A toothed belt runs along one side of a robot's forearm, in a room that is open to the side and must be kept free of coolant and chips. The room's outline is a taut band round four circles, in mm from the wrist axis as seen from outside, x to the right, toward the hand, and y up: radius 44 at (0, 0), 34 at (-275, -46) and (-338, -46), and 30 at (-335, 22). Pulleys and screw heads rise 8 mm above the gasketed joint. M4 threads lie at (49, 0), (0, ±49), (-120, 52), (-140, -67), (-240, 55), (-275, -85), (-360, 46.5) and (-365.5, -73.5). The forearm gets knocked against lathe doors, and the cover comes off whenever the belt is set; 300 are needed a year.

The cover has to press a gasket evenly over 436 mm of length and take knocks. A shallow crowned casting in A356 does both. A sand pattern suits 300 a year, and a die would not pay.

It is 14 mm high with a 4 mm crown. That leaves 10 mm inside, 2 mm more than the pulleys need. Its rim reaches 10 mm beyond the room's outline and 2 mm inside it, so the joint face is 12 mm wide. The edges fall away in a curve, which sheds coolant and glances off a door frame.

Nine screws follow the outline. Each has a 10 mm seat, milled down to 5 mm above the joint, so that its head lies below the crown and short M4 screws do. The inside has 4° of draft and comes from a flat core. Only the joint face, the seats and the holes are machined, with 2 mm of stock on the joint.

CAD program (build123d, mm):

```python
"""Belt cover."""

import math
from functools import cache
from typing import NamedTuple
from build123d import *

AZ = Plane.XY


def discs(places, radius):
    return [(u, v, radius) for u, v in places]


class Holes(NamedTuple):
    """A pattern of holes along a way, from the level of their mouth to that of their end."""
    way: Plane
    at: list
    mouth: float
    end: float
    d: float
    kind: str = "drill"  # drill, ream, tap: through; blind ream, blind tap; bore: flat floor; seat: an H7 bore with a lead-in; groove: a ring of that outer size; slot: from one place to the other
    pitch: float = 0  # of a fine thread
    ramp: float = 0  # length of a seat's 30 degree lead-in for an O-ring


def zx(places):
    """Places (x, z) as they are given along y."""
    return [(z, x, *rest) for x, z, *rest in places]


PITCH = {3: 0.5, 4: 0.7, 5: 0.8, 6: 1.0, 8: 1.25, 10: 1.5, 16: 2.0}  # ISO metric coarse
CLEAR = {3: 3.4, 4: 4.5, 5: 5.5, 6: 6.6, 8: 9, 10: 11, 16: 18}  # ISO 273 medium, but M16 has 0.5 more
LEAD_IN, RUN_OUT, REAM_STOCK, DRILL_POINT = 0.5, 3, 0.1, math.tan(math.radians(20))
RING_GROOVE = 2.4
TINE_ROOM, TINE_RIM = zx([(-335, -22, 30), (-338, 46, 34), (-275, 46, 34), (0, 0, 44)]), 10
SIDE_PILLOW = [(0, 0), (6, 1), (11, 4.5), (14, 12)]  # rise and inset of the side covers
SIDE_BOLTS = zx([(49, 0), (0, 49), (-140, 67), (-275, 85), (-365.5, 73.5), (-360, -46.5), (-240, -55), (-120, -52), (0, -49)])
SIDE_WALL, SIDE_EAR = 4, 5


def level(way, height):
    return way.offset(height)


def spot(way, place, height):
    return way.from_local_coords((*place, height))


def tangents(circles):
    """For each side of the hull round anticlockwise circles (u, v, r): the angle of its outward normal."""
    return [math.atan2(b[1] - a[1], b[0] - a[0]) - math.acos((a[2] - b[2]) / math.dist(a[:2], b[:2])) for a, b in zip(circles, circles[1:] + circles[:1])]


def hull(circles, grow=0.0):
    """The face that a taut band round the circles encloses."""
    if len(circles) == 1:
        return Face(Wire.make_circle(circles[0][2] + grow, Plane((*circles[0][:2], 0))))
    on = lambda c, a: (c[0] + (c[2] + grow) * math.cos(a), c[1] + (c[2] + grow) * math.sin(a))
    sides, edges = tangents(circles), []
    for k, c in enumerate(circles):
        come, go = sides[k - 1], sides[k]
        edges.append(Edge.make_three_point_arc(on(c, come), on(c, come + (go - come) % math.tau / 2), on(c, go)))
        edges.append(Edge.make_line(on(c, go), on(circles[(k + 1) % len(circles)], go)))
    return Face(Wire(edges))


def prism(way, circles, start, end, draft=0.0, edge=0.0):
    """The hull of the circles from one level to another; with draft it narrows toward the end, where edge rounds it."""
    foot, along = level(way, start) * hull(circles), way.z_dir * (end - start)
    foot = foot if foot.normal_at().dot(along) > 0 else -foot
    solid = Solid.extrude_taper(foot, along, draft) if draft else Solid.extrude(foot, along)
    return solid.fillet(edge, solid.faces().sort_by(Axis((0, 0, 0), along))[-1].edges()) if edge else solid


def pad(way, circles, start, end, draft=0.0, edge=0.0, mode=Mode.ADD):
    return add(prism(way, circles, start, end, draft, edge), mode=mode)


def spun(profile, way=AZ, at=(0, 0)):
    """The solid of a profile (radius, level) turned about a way; a third number rounds that corner."""
    points = [spot(way, (at[0] + p[0], at[1]), p[1]) for p in profile]
    outline = Face(Wire.make_polygon(points))
    for point, p in zip(points, profile):
        if len(p) > 2:
            outline = outline.fillet_2d(p[2], [min(outline.vertices(), key=lambda v: (Vector(v) - point).length)])
    return Solid.revolve(outline, 360, Axis(spot(way, at, 0), way.z_dir))


def turned(profile, way=AZ, at=(0, 0), mode=Mode.ADD):
    return add(spun(profile, way, at), mode=mode)


def tube(inner, outer, start, end, edge=0.0):
    """The profile of a ring or rod, with its outer edges broken."""
    step = math.copysign(edge, end - start)
    rim = [(outer / 2 - edge, start), (outer / 2, start + step), (outer / 2, end - step), (outer / 2 - edge, end)] if edge else [(outer / 2, start), (outer / 2, end)]
    return [(inner / 2, start), *rim, (inner / 2, end)]


def lead_in(h):
    """Width and length of the chamfer at a seat's mouth."""
    return (h.ramp * math.tan(math.radians(30)), h.ramp) if h.ramp else (LEAD_IN, LEAD_IN)


def hole_profile(h):
    """Radius and depth along one hole of a pattern."""
    r, depth = h.d / 2, abs(h.end - h.mouth)
    if h.kind == "seat":
        wide, long = lead_in(h)
        return [(r + wide, -1), (r + wide, 0), (r, long), (r, depth), (0, depth)]
    if h.kind.startswith("blind"):
        core, deeper = ((h.d - PITCH[h.d]) / 2, depth + RUN_OUT * PITCH[h.d]) if h.kind == "blind tap" else (r - REAM_STOCK, depth + 1)
        return [(r, -1), (r, depth), (core, depth), (core, deeper), (0, deeper + core * DRILL_POINT)]
    return [(r, -1), (r, depth), (0, depth)]


def holes(*patterns):
    """Cuts patterns of holes."""
    for h in patterns:
        if h.kind == "slot":
            pad(h.way, discs(h.at, h.d / 2), h.mouth, h.end, mode=Mode.SUBTRACT)
        elif h.kind == "groove":
            turned(tube(h.d - 2 * RING_GROOVE, h.d, h.mouth, h.end), h.way, h.at[0], Mode.SUBTRACT)
        else:
            into, profile = math.copysign(1, h.end - h.mouth), hole_profile(h)
            profile = [(0, 0)] + [(r, max(z, 0)) for r, z in (profile[1:] if h.kind == "seat" else profile)]
            add([spun([(r, h.mouth + into * z) for r, z in profile], h.way, place) for place in h.at], mode=Mode.SUBTRACT)


def side_outline(hand):
    """The room's outline as seen from outside, x toward the robot's hand; hand = -1 mirrors it."""
    return [(x, -z * hand, r) for z, x, r in TINE_ROOM][::hand]


def side_bolts(hand):
    return [(x, -z * hand) for z, x in SIDE_BOLTS]


@cache
def side_skin(hand):
    """A shallow crowned cover; its seam lies on z = 0."""
    with BuildPart() as cover:
        loft([level(AZ, rise) * hull(side_outline(hand), TINE_RIM - inset) for rise, inset in SIDE_PILLOW])
        pad(AZ, [(x, y, r + TINE_RIM) for x, y, r in side_outline(hand)], 0, -2, 3)
    return cover.part


def side_room(hand):
    return prism(AZ, [(x, y, r - 2) for x, y, r in side_outline(hand)], -3, SIDE_PILLOW[-1][0] - SIDE_WALL, 4, 3)


def side_holes(hand):
    return Holes(AZ, side_bolts(hand), SIDE_PILLOW[-1][0], SIDE_EAR, 10, "bore"), Holes(AZ, side_bolts(hand), SIDE_EAR, 0, CLEAR[4])


hand = 1

with BuildPart() as cover:
    add(side_skin(hand))
    add(side_room(hand), mode=Mode.SUBTRACT)
    split(bisect_by=Plane.XY)
    holes(*side_holes(hand))

result = cover.part
```
